Two posts behind the front wall of a small indoor robot do a double job: they carry the deck's front edge, and they hold the wall.

Datum is the post's vertical axis at the tray's top face. The deck's underside is 87 mm above. Tray and deck each have a 4.5 mm hole on the axis. The sheet wall's inner face is 7.5 mm ahead of the axis, with a 4.5 mm hole 32 mm above the tray; its screw must draw the wall up against something solid. In its working place, an encoder stands 11.5 mm behind the axis, and the tray's flanges leave a gap 20 mm wide round the post. Load is up to 200 N down on one post. We build 400 a year.

The wall needs a flat face to bear on, 7.5 mm ahead of the axis. A round post would touch it along a line only. Flat bar of 15 × 10 mm gives that face without machining: half of 15 mm is the 7.5 mm asked for, and the back stays 4 mm clear of the encoder. The 10 mm width leaves 5 mm to each flange.

I saw it to 87 mm from 6061 and drill it in a jig. Each end has an M4 thread 13 mm deep for tray and deck. A third M4 thread runs right through the 15 mm depth, 32 mm up, for the wall's screw. It lies 17 mm above the end of the lower thread, so the two never meet.

Under 200 N the bar is barely stressed. Sawing suits it because the bar's own faces do the work.

The part in CadQuery (millimetres):

```python
"""Front post. Flat post behind the front wall, which is screwed to it"""

import cadquery as cq

DECK_Z, DECK_T = 148, 3
FRONT_SCREW_Z = 90
TRAY_Z = 56
TRAY_T = 2
TRAY_TOP = TRAY_Z + TRAY_T
POST_H = DECK_Z - DECK_T - TRAY_TOP
POST_THREAD = 13
FRONT_POST_W, FRONT_POST_L = 10, 15

post = (
    cq.Workplane("XY")
    .box(FRONT_POST_W, FRONT_POST_L, POST_H, centered=(True, True, False))
    .faces("<Z").workplane(origin=(0, 0, 0)).hole(4, POST_THREAD)
    .faces(">Z").workplane(origin=(0, 0, 0)).hole(4, POST_THREAD)
    .faces(">Y").workplane(origin=(0, 0, FRONT_SCREW_Z - TRAY_TOP)).hole(4)
)

result = post
```
